A drone's flight controller measures motion, and rotor vibration would swamp its sensors. Four of these mounts carry it above a circuit board.

- Controller: 38 g, with ears 2 mm thick and 4 mm holes.
- Board: 2 mm thick, with 4 mm holes in line with the ears'.
- Gap between board and ears: 8 mm.
- Vibration to keep out: 55 Hz and above.
- The mounts must hold by themselves in both holes, be fitted by hand from one side, and let the controller be pulled off for service.
- Room round each hole: 12 mm across.
- Temperatures from frost to about 60 °C, without going stiff.
- 1,200 a year.

To filter 55 Hz the controller should float at about half that. Four mounts of 0.3 N/mm under 0.038 kg give √(1,200 / 0.038) / 2π = 28 Hz. A solid rubber post in an 8 mm gap would be far stiffer, so I use a hollow ball.

It is moulded in silicone of 30 Shore A, which stays soft in the cold. The ball is 10 across and 8 high between its flats, with a wall of 0.5 that flexes upright and sideways.

Each end has a 4 mm neck that fills its hole and a 6 mm button beyond it. The buttons taper to a 3 mm tip, and hold once they are through. By the tip alone, fingers couldn't pull them through: the cone reaches the hole's 4 mm only 0.7 mm from its tip, so the tip would stop 1.3 mm inside the 2 mm hole. Each tip therefore runs on into a tail 3 mm across and 6 mm long, which stands 4.7 mm out of the hole, to be gripped and pulled. Once the button is through, the tail ends 8 mm beyond the board or ear; under the board, 10 mm standoffs leave room for it. The necks are 2 mm long, like the board and the ears.

A 2 mm bore runs through both ends and lets the ball breathe. The moulding core must also come out through it, which stretches the neck and the tail severely, so the grade needs high elongation.

CAD program (FreeCAD, mm):

```python
"""Damper. A hollow ball, with a button at each end that is pulled through its hole by a tail."""

import FreeCAD as App
import Part
from FreeCAD import Vector

BOARD_T = 2
AUTOPILOT_EAR = 2
DAMPER_D, DAMPER_H, DAMPER_WALL, DAMPER_NECK = 10, 8, 0.5, 4  # four hollow balls tune the flight controller to half the hover speed
DAMPER_TAIL = 6  # stands out of the hole for the fingers while the button is still on the near side

neck, ball, top = DAMPER_NECK / 2, DAMPER_D / 2, DAMPER_H + AUTOPILOT_EAR
bore, button = neck - 1, neck + 1

outside = Part.Arc(Vector(neck + 0.5, 0, 0), Vector(ball, 0, DAMPER_H / 2), Vector(neck + 0.5, 0, DAMPER_H)).toShape()
upper = Part.makePolygon([
    Vector(neck + 0.5, 0, DAMPER_H),
    Vector(neck, 0, DAMPER_H),
    Vector(neck, 0, top),
    Vector(button, 0, top),
    Vector(neck - 0.5, 0, top + 2),
    Vector(neck - 0.5, 0, top + 2 + DAMPER_TAIL),
    Vector(bore, 0, top + 2 + DAMPER_TAIL),
    Vector(bore, 0, DAMPER_H - DAMPER_WALL),
    Vector(neck + 0.3, 0, DAMPER_H - DAMPER_WALL),
])
inside = Part.Arc(Vector(neck + 0.3, 0, DAMPER_H - DAMPER_WALL), Vector(ball - DAMPER_WALL, 0, DAMPER_H / 2),
                  Vector(neck + 0.3, 0, DAMPER_WALL)).toShape()
lower = Part.makePolygon([
    Vector(neck + 0.3, 0, DAMPER_WALL),
    Vector(bore, 0, DAMPER_WALL),
    Vector(bore, 0, -BOARD_T - 2 - DAMPER_TAIL),
    Vector(neck - 0.5, 0, -BOARD_T - 2 - DAMPER_TAIL),
    Vector(neck - 0.5, 0, -BOARD_T - 2),
    Vector(button, 0, -BOARD_T),
    Vector(neck, 0, -BOARD_T),
    Vector(neck, 0, 0),
    Vector(neck + 0.5, 0, 0),
])
profile = Part.Face(Part.Wire([outside] + upper.Edges + [inside] + lower.Edges))

result = profile.revolve(Vector(0, 0, 0), Vector(0, 0, 1), 360)
Part.show(result)
```
